- Closes the back of a robot's elbow, over cable plugs that are reached for service.
- Datum: the centre of the lower arc of the housing's joint face. The face is egg-shaped: R74.5 below, and R57.3 about a point 97 mm above, with straight sides between.
- M4 threads at (±68.8, 9.7), (0, −69.5), (±52.2, 106.2) and (0, 150).
- A gasket, 0.8 mm thick when squeezed, lies in the joint.
- Cable loops stand up to 17 mm out of the joint face.
- Carries no working load, but gets knocks from workpieces, hot grinding dust and coolant.
- It moves with the arm, so weight counts.
- 200 a year.

Knocks and hot dust speak for metal, and low weight for aluminium. At 200 a year a sand casting in A356, made round one core, gives the domed shape with cheap patterns.

The cover is 24 mm high with a 4 mm roof. That leaves 20 mm inside, plus the gasket, over cable loops of 17. The walls are about 4.5 mm thick with 1° of draft. The outer edge is rounded by 15 mm and the inner one by 11, so the metal stays even round the corner.

The screws sit in 8 mm wide slots, open to the outside, on ears 8 mm thick. A short M4 then does, and its 7 mm head lies sunk. Bosses of R7.5 inside keep the slots closed toward the plugs. Only the joint face, the slots and the screw holes are machined.

The part in CadQuery (millimetres):

```python
"""Elbow cover. z = 0 is its own joint face, a squeezed gasket (0.8 mm) outside the datum; Z points out of the elbow, Y up to the small arc."""

import math
import cadquery as cq

DRAFT = 1
CLEAR = {3: 3.4, 4: 4.5, 5: 5.5, 6: 6.6, 8: 9, 10: 11, 16: 18}


def polar(r, angle):
    return r * math.cos(math.radians(angle)), r * math.sin(math.radians(angle))


EGG_R, LOBE_R, LOBE_RISE = 74.5, 58, 97
EGG_BACK = 92
EGG_END = 117
COVER_WALL, COVER_EAR, NOTCH_W = 4, 8, 8
EGG_NOTCHES = [(polar(EGG_R - 5, a), a) for a in (8, 172, 270)] + [((polar(LOBE_R - 5, a)[0], LOBE_RISE + polar(LOBE_R - 5, a)[1]), a) for a in (10, 90, 170)]


def egg(inset=0, floor=0):
    """The cover's outline, drawn in by inset, about the centre of its lower arc."""
    low, high = EGG_R - inset, LOBE_R - inset
    angle = math.degrees(math.asin((EGG_R - LOBE_R) / LOBE_RISE))
    (u0, v0), (u1, v1) = polar(low, angle), polar(high, angle)
    return (
        cq.Workplane("XY", origin=(0, 0, floor))
        .moveTo(-u0, v0)
        .threePointArc((0, -low), (u0, v0))
        .lineTo(u1, LOBE_RISE + v1)
        .threePointArc((0, LOBE_RISE + high), (-u1, LOBE_RISE + v1))
        .close()
    )


def notches(places, width, floor, top, taper=0):
    """Open slots, each from its spot outward; for a screw's head they run twice their width."""
    run = 2 * width
    slots = cq.Workplane("XY", origin=(0, 0, floor))
    for (x, y), angle in places:
        dx, dy = polar(run / 2, angle)
        slots = slots.moveTo(x + dx, y + dy).slot2D(run + width, width, angle)
    return slots.extrude(top - floor, taper=-taper)


def cap_skin(height, edge):
    """A cover with a drafted wall and a round edge."""
    return egg(floor=-2).extrude(height + 2, taper=DRAFT).faces(">Z").edges().fillet(edge)


def cap_room(inset, height, edge, places, reach):
    """Its inside, drafted, round the screws' bosses."""
    return (
        egg(inset, floor=-4)
        .extrude(height + 4 - COVER_WALL, taper=DRAFT)
        .faces(">Z").edges().fillet(max(edge - COVER_WALL, 3))
        .cut(notches(places, 2 * reach, -5, height, DRAFT))
    )


def notched_cover(skin, room, places):
    below = cq.Workplane("XY", origin=(0, 0, -10)).box(500, 500, 10, centered=(True, True, False))
    holes = (
        cq.Workplane("XY")
        .pushPoints([spot for spot, _ in places])
        .circle(CLEAR[4] / 2)
        .extrude(COVER_EAR + 1)
    )
    return skin.cut(room).cut(below).cut(notches(places, NOTCH_W, COVER_EAR, 40)).cut(holes)


height, edge = EGG_END - EGG_BACK - 1, 15
skin = cap_skin(height, edge)
room = cap_room(COVER_WALL + 0.5, height, edge, EGG_NOTCHES, NOTCH_W / 2 + 3.5)

result = notched_cover(skin, room, EGG_NOTCHES)
```
